Please design the tray that holds a toy's cells and carries its circuit board; 60,000 a year. Datum: midway between the lower cells' axes, u rearward, v across, w up.
- Three AAA cells (10.5 × 44.5) along u: two at v ±5.35, w 0, plus rearward; one at v 0, w 9.27, reversed. A spring behind each minus end presses the plus onto its contact.
- Contacts 0.3 thick and 4.5 wide lie on top and hang down both ends, faces at u ±24.2. Their 2 mm holes: (−18.3, 2.7), (−18.3, −5.35), (18.3, −2.7), (18.3, 5.35).
- Body lugs take 1.6 mm ears at u −24.5 and 8, tops at w 15, out to v ±12.15.
- Hip flanges, 22 across, stand at v ±12.3 round u −10.8, w 11.8.
- The belly's inside runs through w −3, −14, −14, −9 at u −30, −13, 7, 19.
- Board: underside w 23.7, screws (2 mm) at u −10.8 and 13.5.
- Door: 2 mm screw at u −29.4, seat w 0.4; hook 6 wide under the rear end.

Cells enter from below. A reversed cell must not make contact.

Cells, contacts, board and door all meet here, so one ABS moulding carries them and keeps their places true to each other. It is open below and draws upward. Walls are 1.2 mm, which keeps the sides inside the hip flanges; they close in round the upper cell.

Slots in the roof let the contacts hang down the end walls. Four 1.8 mm pegs pass through their holes and are melted to 3.2 mm heads, which needs no screws. Ribs 0.65 mm thick part neighbouring contacts.

Beside each plus plate a guard stands about 0.4 mm proud. A cell's raised pip reaches past it, but the flat end of a reversed cell stops on it.

Two posts with pilot holes lift the board to 23.7 mm; a low spine joins their feet against bending. A third post, webbed to the front wall, takes the door's screw. The ears run down the sides as ribs, and the rear wall is notched for the door's hook.

The part in CadQuery (millimetres):

```python
"""Battery tray."""

from math import cos, dist, hypot, pi, radians, sin, tan
import cadquery as cq

SIDES = -1, 1
WALL = 1.6
DRAFT = 0.8
FIT = 0.08
PILOT_D = 1.6
BOSS_D = 4.1
HIP_Z = 62.3
TRAY_AT, TRAY_TILT, TRAY_WALL, TRAY_END, TRAY_TOP = (13, 53), 12, 1.2, 24.7, 14.7
CELL_PITCH = 10.7
UPPER_CELL = CELL_PITCH * sin(radians(60))
TRAY_ROOF = TRAY_TOP + TRAY_WALL
DOOR_SCREW_U, DOOR_SEAT, CELL_RIBS = -29.4, 0.4, (-13, 13)
STRIP = 0.3
PLATE_PAST = 3
PLATE_U = TRAY_END - 0.2 - STRIP  # a cell's plus bears on a plate here, its minus on a spring on the plate opposite
PAD_L = 8.5
TRAY_PEG_U = 6.2
TRAY_PEG_D = 1.8
STAKE_D, STAKE_H = 3.2, 0.9
FENCE_T, FENCE_H = 0.65, 0.8  # a rib parts each end contact from the bridge beside it: they differ by two cells' voltage, and no fuse would break a short between them
PLUS_GUARD, CONTACT_SLOT_V = 0.5, 7.9  # a guard stands proud beside each plus plate: a cell's pip (0.8 at least) reaches the plate, a reversed cell's flat end doesn't
EARS = (-24.5, 8)
EAR_T = 1.6
EAR_V = 12.15
EAR_TOP = 15
BOARD_W = 23.7
BOARD_POST_U = 13.5
TORSO = ((
    (-17.5, 103, -44, 81, 17, 2, 2, 0.5),
    (-13, 100, -41, 72, 18.5, 2, 2, 0.5),
    (-7, 97, -34, 56, 21, 2.2, 2, 0.55),
    (2, 94, -17, 41.5, 23, 2.4, 2.1, 0.6),
    (12, 92, 4, 33, 24, 2.4, 2.2, 0.6),
    (24, 89.5, 22, 37.5, 23.5, 2.3, 2.2, 0.6),
    (36, 87, 37.5, 48.5, 18.5, 2.1, 2.1, 0.55),
    (49.5, 86, 49.5, 59, 13.5, 2, 2, 0.5)), 36, 33, 1.5)


def between(rows, t):
    """The station at t, 0 to 1, on the cubic B-spline that the rows guide."""
    spans = len(rows) - 3
    k = min(int(t * spans), spans - 1)
    knot = lambda i: min(max(i - 3, 0), spans)
    row = list(rows[k:k + 4])
    for level in (1, 2, 3):
        for j in range(3, level - 1, -1):
            f = (t * spans - knot(j + k)) / (knot(j + k + 4 - level) - knot(j + k))
            row[j] = [p + (q - p) * f for p, q in zip(row[j - 1], row[j])]
    return row[3]


def evenly(items, gap, count):
    """So many items at even distances along a fine chain of them."""
    run = [0]
    for p, q in zip(items, items[1:]):
        run.append(run[-1] + gap(p, q))
    inner, i = [], 0
    for k in range(1, count - 1):
        s = run[-1] * k / (count - 1)
        while run[i + 1] <= s:
            i += 1
        f = (s - run[i]) / (run[i + 1] - run[i])
        inner.append([p + (q - p) * f for p, q in zip(items[i], items[i + 1])])
    return [items[0], *inner, items[-1]]


def station(row, count):
    """Points of half a section, from its end a over the widest line to its end b."""
    xa, za, xb, zb, half, full_a, full_b, waist = row
    xm, zm, fine = xb + (xa - xb) * waist, zb + (za - zb) * waist, []
    for k in range(161):
        (x, z, n), c, s = (xa, za, full_a) if k < 80 else (xb, zb, full_b), abs(cos(k * pi / 160)), sin(k % 160 * pi / 160)
        r = (c ** n + s ** n) ** (-1 / n)
        fine.append((xm + (x - xm) * c * r, half * s * r, zm + (z - zm) * c * r))
    return [cq.Vector(*p) for p in evenly(fine, dist, count)]


def net(rows, along, across):
    """The points of a skin's right half, and the outward normal at each."""
    gap = lambda p, q: hypot(dist(p[:2], q[:2]), dist(p[2:4], q[2:4]), 1.4 * (p[4] - q[4]))
    grid = [station(row, across) for row in evenly([between(rows, k / 400) for k in range(401)], gap, along)]
    at = lambda i, j: grid[min(max(i, 0), along - 1)][min(max(j, 0), across - 1)]
    normals = [[(at(i, j + 1) - at(i, j - 1)).cross(at(i + 1, j) - at(i - 1, j)) for j in range(across)] for i in range(along)]
    way = 1 if normals[along // 2][across // 2].y > 0 else -1
    for i in range(along):
        for j, turn in ((0, 1), (across - 1, -1)):
            normals[i][j] = cq.Vector(0, 1, 0).cross(at(i + 1, j) - at(i - 1, j)) * turn
    return grid, [[n.normalized() * way for n in line] for line in normals]


def points(form, depth=0):
    """The net, sunk by depth, and leaning in from the parting plane for draft."""
    rows, along, across, lean = form
    sunk = lambda p, n: p - n * depth - cq.Vector(n.x, 0, n.z) * (tan(radians(lean)) * p.y)
    grid = [[sunk(p, n) for p, n in zip(*line)] for line in zip(*net(rows, along, across))]
    for k in (0, -1):
        xa, za, xb, zb = rows[k][:4]
        end = cq.Plane((xa, 0, za), xDir=(0, 1, 0), normal=(za - zb, 0, xb - xa))
        grid[k] = [p.projectToPlane(end) for p in grid[k]]
    return grid


def skin(form, depth=0):
    """The solid inside a sculpted skin."""
    right = cq.Face.makeSplineApprox(points(form, depth), tol=0.03, minDeg=3)
    faces = [right, right.mirror("XZ")]
    for end in [e for e in right.Edges() if abs(e.positionAt(0.5).y) > 1e-3]:
        faces.append(cq.Face.makeFromWires(cq.Wire.assembleEdges([end, end.mirror("XZ")])))
    return cq.Solid.makeSolid(cq.Shell.makeShell(faces)).fix()


def prism(u0, u1, v0, v1, z0, z1, draft=1.0):
    """A rectangle at z0, drawn to z1; it narrows on the way by the draft angle."""
    length, width = abs(u1 - u0), abs(v1 - v0)
    by = abs(z1 - z0) * tan(radians(draft))
    return (
        cq.Workplane("XY", origin=((u0 + u1) / 2, (v0 + v1) / 2, z0))
        .rect(length, width)
        .workplane(offset=z1 - z0)
        .rect(length - 2 * by, width - 2 * by)
        .loft(ruled=True)
    )


def up(u, w0, w1, d0, d1):
    """A round post or pilot hole in the middle plane, from w0 to w1."""
    return cq.Solid.makeCone(d0 / 2, d1 / 2, abs(w1 - w0), cq.Vector(u, 0, w0), cq.Vector(0, 0, w1 - w0))


def tilted(place, angle):
    """A frame in the middle plane whose top leans forward by the angle."""
    return cq.Plane((place[0], 0, place[1]), (cos(radians(angle)), 0, sin(radians(angle))), (-sin(radians(angle)), 0, cos(radians(angle))))


TRAY = tilted(TRAY_AT, TRAY_TILT)
HIP_U = TRAY.toLocalCoords(cq.Vector(0, 0, HIP_Z)).x


def bay(grow=0):
    """The room for the cells: upright round the lower two, narrowing to the roof."""
    side, end = CELL_PITCH + grow, TRAY_END + grow
    return (
        cq.Workplane("XY", origin=(0, 0, -20))
        .rect(2 * (end + 0.3), 2 * (side + 0.35))
        .workplane(offset=21.5)
        .rect(2 * end, 2 * side)
        .workplane(offset=TRAY_TOP + grow - 1.5)
        .rect(2 * (end - 0.2), 2 * (side - 2.5))
        .loft(ruled=True)
    )


def peg_places():
    """The pegs that the contacts are staked on, as (u, v): a bridge and an end contact at each end."""
    return [(s * (TRAY_PEG_U - TRAY_END + 0.2), s * v) for s in (1, -1) for v in (CELL_PITCH / 4, -CELL_PITCH / 2)]


def fence(end):
    """Between the two contacts at the tray's front (-1) or rear (1) end: on the roof, across the slot, and down the wall. At the front it is the upper cell's plus guard."""
    v = end * CELL_PITCH / 4
    strip = lambda u: (end * u, end * (TRAY_END + 0.4), v - FENCE_T / 2, v + FENCE_T / 2)
    return [
        prism(*strip(TRAY_END - PAD_L), TRAY_TOP, TRAY_ROOF + FENCE_H, DRAFT),
        prism(*strip(PLATE_U - PLUS_GUARD * (end < 0)), TRAY_TOP, UPPER_CELL - PLATE_PAST, 0.5),
    ]


def plus_guard(side):
    """A lower cell's guard: a step in the bay's rear corner."""
    step = prism(PLATE_U - PLUS_GUARD, TRAY_END + TRAY_WALL, side * CONTACT_SLOT_V, side * (CELL_PITCH + TRAY_WALL), TRAY_TOP, -PLATE_PAST, 0.5)
    return step.intersect(bay(TRAY_WALL / 2))


def gusset(u, s):
    low, high = (CELL_PITCH - 0.45, CELL_PITCH + 0.3), (3.1, 9)
    return (
        cq.Workplane("XY", origin=(u, 0, 2.3))
        .moveTo(0, s * sum(low) / 2)
        .rect(2 * 0.52, low[1] - low[0])
        .workplane(offset=TRAY_TOP + 0.1 - 2.3)
        .moveTo(0, s * sum(high) / 2)
        .rect(2 * 0.68, high[1] - high[0])
        .loft(ruled=True)
    )


def stake(u, v):
    """A peg on the roof, with its end melted down to a head."""
    r, head = TRAY_PEG_D / 2, STAKE_D / 2
    return (
        cq.Workplane("XZ", origin=(u, v, TRAY_ROOF))
        .polyline([(0, -0.5), (r, -0.5), (r, STRIP), (head, STRIP), (head - 0.6, STRIP + STAKE_H), (0, STRIP + STAKE_H)])
        .close()
        .revolve(360, (0, 0, 0), (0, 1, 0))
    )


tray = (
    bay(TRAY_WALL)
    .union(up(DOOR_SCREW_U, DOOR_SEAT, 7.4, BOSS_D + 0.2, BOSS_D))
    .union(prism(DOOR_SCREW_U, -TRAY_END - 0.5, -0.7, 0.7, DOOR_SEAT, 6.9, DRAFT))
)
for u in EARS:
    tray = tray.union(prism(u - EAR_T / 2, u + EAR_T / 2, -EAR_V, EAR_V, EAR_TOP, -20, -0.6))
tray = tray.cut(bay())
for u in CELL_RIBS:
    for s in SIDES:
        tray = tray.union(gusset(u, s))
for s in SIDES:
    tray = tray.union(plus_guard(s))

tray = tray.intersect(skin(TORSO, WALL + FIT).moved(TRAY.location.inverse))

# the notch for the hook
tray = tray.cut(prism(TRAY_END - 1, TRAY_END + 3, -3.4, 3.4, -12, -0.6, DRAFT))
for s in SIDES:  # the contacts hang through these
    tray = tray.cut(prism(s * (TRAY_END - 0.2), s * (TRAY_END - 1.7), -CONTACT_SLOT_V, CONTACT_SLOT_V, TRAY_TOP - 0.3, TRAY_ROOF + 1, 0))
for end in SIDES:
    for rib in fence(end):
        tray = tray.union(rib)

for u in (HIP_U, BOARD_POST_U):
    tray = tray.union(up(u, TRAY_ROOF - 0.5, BOARD_W, BOSS_D + 0.25, BOSS_D))
tray = tray.union(prism(HIP_U, BOARD_POST_U, -0.55, 0.55, TRAY_ROOF - 0.5, TRAY_ROOF + 3.5, DRAFT))  # a spine braces the board's posts
for u in (HIP_U, BOARD_POST_U):
    tray = tray.cut(up(u, BOARD_W + 1, TRAY_ROOF, PILOT_D + 0.05, PILOT_D - 0.1))
tray = tray.cut(up(DOOR_SCREW_U, DOOR_SEAT - 1, 6.2, PILOT_D + 0.05, PILOT_D - 0.08))

for u, v in peg_places():
    tray = tray.union(stake(u, v))

result = tray
```
